Carries all pieces of a pluggable copper-cable plug. Origin: cage stop, underside, mid-width; x toward nose, z up, mm.
- Cage: body 13.55×8.55, tip x 47.5, open below from x 37.1; latch 2.65×2.6×0.65, rear face x 2.5; 6.2 free for its tongue.
- Card: 10.8×1, underside z 2.25, from x 18, narrowed to 9.2 from x 35.8 to its edge at x 44.3; notches R1.1 at x 22, y ±5.6.
- Lid: 11.8 wide, underside z 7.6, hooked at x 44.5; M1.6 screws at x −4.6, y ±5, tips z 3.6.
- Cable axis z 4.8: Ø7.2 ferrule flange on Ø5.6 braid pulls back 90 N at x −5.5; boot flange 10.2×4, x −8 to −6.5, on a Ø7.7 neck; Ø6.8 shield foil, x −5 to −0.7, to be clamped all round for earth.
- Release slider: 0.35 thick, z −0.8, travels 3 back, stops at 50 N; ears 11.4 across; fork crowns (x 8, z 1.9) must be forced down 1.3.
- Springs Ø2×7 at y ±3.8, z 0.9.
- Cover 12.2×8.2×0.3 under the slider; lowest level z −1.4.
- Earthing band 0.06 thick, to x 9.5.
- 200,000 yearly.

Thin walls, small cored holes and 200,000 pieces a year point to hot-chamber die-cast zinc, nickel-plated for contact. The floor under the card is 0.7 mm and the side walls there just over 1 mm; they are thinner beside the lid and at the open nose.

The latch tooth is cast solid: its 4.4 mm² root sees 20 MPa at 90 N. A 0.85 mm rib with a 5.8 mm bore takes the ferrule's flange. Posts fill the card's notches and run down to the floor, so the die needs no undercut.

Underneath, 25° ramps turn 2.9 mm of slider travel into 1.35 mm of drop. The ends of the ears' pocket are the stops. The grooves end 0.65 mm below the room above, which keeps the shield closed.

Screw holes are cored, 1.52 mm at the mouth, for thread-forming screws with 4 mm of engagement. Four small lugs on the rim are staked over the cover, flush with the head's underside. A recess 0.1 mm deep sinks the earthing band, and 0.25 mm under its finger tips lets them bend freely.

CAD program (FreeCAD, mm):

```python
"""Bottom shell. Four lugs stand on the rim round the cover as it is cast, and are staked over the cover's edges."""

from math import cos, radians, sin, tan

import FreeCAD as App
import Part
from FreeCAD import Vector

BODY_W, BODY_H, NOSE_X = 13.55, 8.55, 47.5
OPEN_X, OPEN_W, HEEL = NOSE_X - 10.4, 12.1, 1.1  # the opening is 11.9 wide at the socket's height
TOOTH_X, TOOTH_L, TOOTH_W, TOOTH_H = 2.5, 2.6, 2.65, 0.65
TONGUE_ROOM, HEAD_BOTTOM = 6.2, -1.4  # the width left free for the cage's spring tongue; nothing hangs lower than the head
CARD_Z = 2.25
CARD_T = 1
TONGUE_W = 9.2
CARD_X = 18
CARD_TOP = CARD_Z + CARD_T
POST_X, POST_Y, POST_R = 22, 5.6, 1
HEAD_X = -9
HEAD_W = 13.9
STEP_X = -10
STEP_TOP = 1.5
SEAM, LID_W, BRIDGE_X, NOSE_SLOPE, EDGE_R = 7.6, 11.8, 44.5, 2, 0.4
DRAFT_OUT, DRAFT_IN, PLAY = 0.75, 1.5, 0.1
GAP, RUN_GAP = 0.15, 0.25  # clearances where the scatter of two or three pieces adds up
SCREW_X = -4.6
SCREW_Y = 5
PILOT_D = 1.52
PILOT_DEPTH = 4.5
FLOOR, DECK, ROOM_X, ROOM_W, WALL_X, LEDGE_Y, LEDGE_W = 0.7, 2.7, 9.6, 11.4, 36.1, 5.3, 1.2
HOOK_L = 1.3
HOOK_T = 0.8
BAND_END = 9.5
BAND_SINK = 0.1
TIP_SINK = 0.25
TIP_ROOM = 1.4
STROKE, IDLE, RAMP = 3, 0.1, 25
SLIDER_T = 0.35
SLIDER_R = 0.55
SLIDER_Z = -0.8
BAR_L = 2.5
RAIL_IN, RAIL_OUT, EAR_OUT, EAR_L, SLIDER_END, RELIEF_X = 3.25, 4.9, 5.7, 2.3, -0.8, -2
LEAF_W = 5.1
LEAF_SINK = 0.05
KNEE_X = 6.8
CROWN_H = 1.5
CROWN_ANGLE = 60
CROWN_L = 0.8
RAIL_Z, LEAF_Z, BEND_R = SLIDER_Z + SLIDER_T / 2, LEAF_SINK + SLIDER_T / 2, SLIDER_R + SLIDER_T / 2  # of the strip's middle
CROWN_X = KNEE_X + CROWN_H / tan(radians(CROWN_ANGLE))
LEAF = [(STEP_X + BAR_L, RAIL_Z), (-5.8, RAIL_Z), (-1.5, LEAF_Z), (KNEE_X, LEAF_Z), (CROWN_X, LEAF_Z + CROWN_H), (CROWN_X + CROWN_L, LEAF_Z + CROWN_H)]
SPRING_D = 2
SPRING_L = 7
SPRING_Z = 0.9
LUG_W = 1.1
LUG_X = SLIDER_END - GAP - SLIDER_T / 2
SPRING_X, SPRING_Y = LUG_X - SLIDER_T / 2 - SPRING_L, RAIL_IN + LUG_W / 2
LUG = [(RELIEF_X, RAIL_Z), (LUG_X, RAIL_Z), (LUG_X, SPRING_Z + SPRING_D / 2 - PLAY)]
COVER_X = (-9.1, -0.9)
COVER_W = 12.2
COVER_T = 0.3
COVER_TOP = SLIDER_Z - PLAY / 2
STAKE_X, STAKE_L, STAKE_W = (-7.5, -2.5), 1.6, 0.55
AXIS_Z = 4.8
NECK_D, JACKET_END, FLANGE_L, FLANGE_W, FLANGE_H = 7.7, -6.5, 1.5, 10.2, 4
BRAID_D = 5.6
FOIL_D = 6.8
FOIL_X = -5
FOIL_END = -0.7
FERRULE_X = -5.5
FERRULE_RIM = 7.2
CLAMP_X, CLAMP_W, SQUEEZE = -3.3, 8.4, 0.3  # off the diameters of the foil and of the boot's neck


def rectangle(x0, x1, y0, y1, z, r=0):
    """A level rectangular wire, its corners rounded by r."""
    if not r:
        return Part.makePolygon([Vector(x0, y0, z), Vector(x1, y0, z), Vector(x1, y1, z), Vector(x0, y1, z), Vector(x0, y0, z)])
    centres = [(x1 - r, y1 - r), (x0 + r, y1 - r), (x0 + r, y0 + r), (x1 - r, y0 + r)]
    arcs = [Part.makeCircle(r, Vector(x, y, z), Vector(0, 0, 1), 90 * i, 90 * i + 90) for i, (x, y) in enumerate(centres)]
    edges = []
    for arc, following in zip(arcs, arcs[1:] + arcs[:1]):
        edges += [arc, Part.makeLine(arc.valueAt(arc.LastParameter), following.valueAt(following.FirstParameter))]
    return Part.Wire(edges)


def block(x0, x1, width, z0, z1, draft=0, ys=(0,), r=0, end_r=0):
    """A pad or pocket at each of ys, full size at z0 and narrower at z1. r rounds its corners, end_r its edges at z1."""
    inset = lean(abs(z1 - z0), draft)
    pads = []
    for y in ys:
        y0, y1 = y - width / 2, y + width / 2
        start = rectangle(x0, x1, y0, y1, z0, r)
        end = rectangle(x0 + inset, x1 - inset, y0 + inset, y1 - inset, z1, r - inset if r else 0)
        pad = Part.makeLoft([start, end], True, True)
        if end_r:
            pad = pad.makeFillet(end_r, [e for e in pad.Edges if all(abs(v.Z - z1) < 1e-5 for v in e.Vertexes)])
        pads.append(pad)
    return pads[0] if len(pads) == 1 else Part.makeCompound(pads)


def prism(points, direction):
    """A closed outline of points, extruded."""
    return Part.Face(Part.makePolygon(points + points[:1])).extrude(direction)


def side_profile(points, width):
    """An outline of (x, z) points, extruded across the plug."""
    return prism([Vector(x, -width / 2, z) for x, z in points], Vector(0, width, 0))


def lean(length, angle):
    return length * tan(radians(angle))


def both(y):
    return (-y, y)


def along_x(edge):
    return isinstance(edge.Curve, Part.Line) and abs(edge.Curve.Direction.x) > 0.999999


def cable_seats():
    """The cable's way into the head as (diameter, from, to): the boot's neck, the rib, the ferrule's flange, the foil and its clamp."""
    rib = JACKET_END + GAP
    return [(NECK_D - SQUEEZE, HEAD_X - 2, rib), (BRAID_D + 2 * PLAY, rib, FERRULE_X), (FERRULE_RIM + 2 * PLAY, FERRULE_X, FOIL_X),
            (FOIL_D + PLAY, FOIL_X, CLAMP_X), (FOIL_D - SQUEEZE, CLAMP_X, FOIL_END + PLAY)]


def trough(d, x0, x1, y, z, mouth):
    """A round-bottomed pocket along x that opens, with draft, at the height mouth."""
    rise = mouth - z
    half = d / 2 + lean(abs(rise), DRAFT_IN)
    left, right = Vector(x0, y - d / 2, z), Vector(x0, y + d / 2, z)
    arc = Part.Arc(left, Vector(x0, y, z + (-d / 2 if rise > 0 else d / 2)), right).toShape()
    sides = Part.makePolygon([right, Vector(x0, y + half, mouth), Vector(x0, y - half, mouth), left])
    return Part.Face(Part.Wire([arc] + sides.Edges)).extrude(Vector(x1 - x0, 0, 0))


def release_pockets(shell):
    """Cuts the underside's pockets for the cover, the slider and its springs, and the ramps under the prongs' crowns."""
    rail_top, roof = SLIDER_Z + SLIDER_T + PLAY, LEAF_SINK + SLIDER_T + PLAY
    for pocket in (
        block(COVER_X[0] - PLAY, COVER_X[1] + PLAY, COVER_W + 2 * PLAY, HEAD_BOTTOM, COVER_TOP, DRAFT_IN, r=EDGE_R),
        block(STEP_X - 1, SLIDER_END, 2 * (RAIL_OUT + GAP), HEAD_BOTTOM, rail_top, DRAFT_IN),
        block(SLIDER_END - EAR_L - STROKE, SLIDER_END, 2 * (EAR_OUT + GAP), HEAD_BOTTOM, rail_top, DRAFT_IN),  # its ends stop the ears
        block(STEP_X - 1, PLAY, TONGUE_ROOM, HEAD_BOTTOM, roof, DRAFT_IN),
        block(-1, TOOTH_X, LEAF_W + 2 * RUN_GAP, 0, roof),
    ):
        shell = shell.cut(pocket)
    for y in both(SPRING_Y):  # the shoulders of its pocket keep each spring until the lug takes it up
        shell = shell.cut(trough(SPRING_D + 2 * PLAY, SPRING_X, SPRING_X + SPRING_L + PLAY, y, SPRING_Z, rail_top))
        shell = shell.cut(block(LUG_X - STROKE - 2 * RUN_GAP, SLIDER_END, LUG_W + 2 * RUN_GAP, HEAD_BOTTOM, LUG[-1][1] + GAP, DRAFT_IN, [y]))  # the lug's way
    crown_x, crown_z = CROWN_X + lean(BEND_R, CROWN_ANGLE / 2), LEAF_Z + CROWN_H - BEND_R
    touch_x = crown_x - (SLIDER_R + SLIDER_T) * sin(radians(RAMP)) - IDLE
    touch_z = crown_z + (SLIDER_R + SLIDER_T) * cos(radians(RAMP))
    top, end = LEAF_Z + CROWN_H + SLIDER_T / 2 + GAP, LEAF[-1][0] + 3 * PLAY
    ramp = [(touch_x + (z - touch_z) / tan(radians(RAMP)), z) for z in (roof, top)]
    inner, outer = TOOTH_W / 2, LEAF_W / 2 + RUN_GAP
    grooves = block(TOOTH_X - 1, end, outer - inner, 0, top, DRAFT_IN, both((inner + outer) / 2))
    grooves = grooves.cut(side_profile([(0, roof), *ramp, (0, top)], BODY_W))
    return shell.cut(grooves)


def bottom_casting():
    sections = []
    for x0, x1, sink in ((-1, TIP_ROOM, TIP_SINK), (TIP_ROOM, BAND_END + PLAY, BAND_SINK), (BAND_END + PLAY, NOSE_X, 0)):  # the band's recess, then the body
        half = BODY_W / 2 - sink
        points = [Vector(x0, side * (half - lean(abs(z - SEAM), DRAFT_OUT)), z) for side in (1, -1) for z in (sink, SEAM, BODY_H - sink)[::side]]
        section = prism(points, Vector(x1 - x0, 0, 0))
        sections.append(section.makeFillet(EDGE_R, [e for e in section.Edges if along_x(e) and abs(e.CenterOfMass.z - SEAM) > 0.01]))
    shell = sections[0].multiFuse(sections[1:])
    shell = shell.common(side_profile([(-1, 0), (NOSE_X - HEEL, 0), (NOSE_X - lean(SEAM - HEEL, DRAFT_OUT), HEEL), (NOSE_X, SEAM),
                                       (NOSE_X - NOSE_SLOPE, BODY_H), (0, BODY_H), (0, SEAM), (-1, SEAM)], HEAD_W))
    shell = shell.fuse(block(STEP_X, 0, HEAD_W, SEAM, HEAD_BOTTOM, DRAFT_OUT, r=EDGE_R)).removeSplitter()
    for z, width in ((STEP_TOP, 2 * HEAD_W), (0, TONGUE_ROOM)):  # leaves a step on each side of the pull tab's root
        shell = shell.cut(side_profile([(STEP_X - 1, z), (HEAD_X - lean(SEAM - z, DRAFT_OUT), z), (HEAD_X, SEAM), (STEP_X - 1, SEAM)], width))
    shell = shell.cut(block(-1, BRIDGE_X, LID_W + RUN_GAP, BODY_H, SEAM, DRAFT_IN))  # rebate for the top shell
    shell = shell.cut(block(OPEN_X, NOSE_X + 1, OPEN_W, 0, SEAM, 1))  # open nose
    shell = shell.fuse(block(BRIDGE_X + HOOK_L + 0.3, NOSE_X - PLAY, OPEN_W, SEAM, SEAM - HOOK_T, DRAFT_IN))  # lip under the bridge
    # Room and seat of the card
    shell = shell.cut(block(ROOM_X, WALL_X, ROOM_W, SEAM, FLOOR, DRAFT_IN, r=0.7, end_r=0.35))
    shell = shell.cut(block(FOIL_END - EDGE_R, ROOM_X + 2, ROOM_W - 1, SEAM, DECK, DRAFT_IN, r=0.7, end_r=0.35))
    shell = shell.cut(block(WALL_X - 1, OPEN_X + 0.5, TONGUE_W + 6 * PLAY, SEAM, CARD_Z - PLAY, DRAFT_IN))
    shell = shell.fuse(block(CARD_X + 0.5, WALL_X, LEDGE_W, FLOOR, CARD_Z, DRAFT_IN, both(LEDGE_Y))).removeSplitter()
    shell = shell.makeFillet(0.3, [e for e in shell.Edges if along_x(e)
                                   and abs(e.CenterOfMass.z - FLOOR) < 0.01 and abs(e.CenterOfMass.y) < LEDGE_Y - LEDGE_W / 4])
    # a post for the card's notch, and its foot
    foot_r = POST_R + lean(CARD_Z - FLOOR, DRAFT_IN)
    for r, z0, z1, draft in ((POST_R, CARD_Z, CARD_TOP - PLAY, 2 * DRAFT_IN), (foot_r, FLOOR, CARD_Z, DRAFT_IN)):
        shell = shell.fuse(block(POST_X - r, POST_X + r, 2 * r, z0, z1, draft, both(POST_Y), r=r - 0.01))
    shell = shell.removeSplitter()
    # Cable entry: seats, pocket for the boot's flange, room for the top shell's clamp and its tongue over the neck
    for d, x0, x1 in cable_seats():
        shell = shell.cut(trough(d, x0, x1, 0, AXIS_Z, SEAM))
    shell = shell.cut(block(JACKET_END - FLANGE_L - GAP, JACKET_END + GAP, FLANGE_W + 4 * PLAY, SEAM, AXIS_Z - FLANGE_H / 2 - PLAY, DRAFT_IN))
    shell = shell.cut(block(CLAMP_X - PLAY, FOIL_END + 0.5, CLAMP_W + 2 * PLAY, SEAM, AXIS_Z - PLAY, DRAFT_IN))
    shell = shell.cut(block(HEAD_X - 1, JACKET_END - FLANGE_L / 2, NECK_D + 2 * GAP, SEAM, AXIS_Z - 0.5, DRAFT_IN))
    for y in both(SCREW_Y):  # cored; the screws form their own threads
        shell = shell.cut(Part.makeCone(PILOT_D / 2, PILOT_D / 2 - lean(PILOT_DEPTH, DRAFT_OUT), PILOT_DEPTH, Vector(SCREW_X, y, SEAM), Vector(0, 0, -1)))
    # Underside: the release's pockets, and the tooth on its land between the prongs
    shell = release_pockets(shell)
    shell = shell.fuse(block(TOOTH_X, BAND_END + PLAY, TOOTH_W, BAND_SINK, 0))
    tip = TOOTH_W / 2 - TOOTH_L / tan(radians(70))
    tooth = prism(
        [Vector(TOOTH_X, -TOOTH_W / 2, 0), Vector(TOOTH_X + TOOTH_L, -tip, 0), Vector(TOOTH_X + TOOTH_L, tip, 0), Vector(TOOTH_X, TOOTH_W / 2, 0)],
        Vector(0, 0, -TOOTH_H),
    )  # for the pointed hole in the cage's tongue
    shell = shell.fuse(tooth).removeSplitter()
    return shell.cut(side_profile([(TOOTH_X + 0.8, -TOOTH_H), (TOOTH_X + TOOTH_L, -TOOTH_H), (TOOTH_X + TOOTH_L, 0)], TOOTH_W))  # lead-in


staked = True

lug_t = COVER_TOP - COVER_T - HEAD_BOTTOM
y = COVER_W / 2 + PLAY + (-STAKE_W if staked else STAKE_W) / 2
shell = bottom_casting()
for x in STAKE_X:
    shell = shell.fuse(block(x - STAKE_L / 2, x + STAKE_L / 2, STAKE_W, HEAD_BOTTOM, HEAD_BOTTOM + (lug_t if staked else -lug_t), ys=both(y)))

result = shell.removeSplitter()
Part.show(result)
```
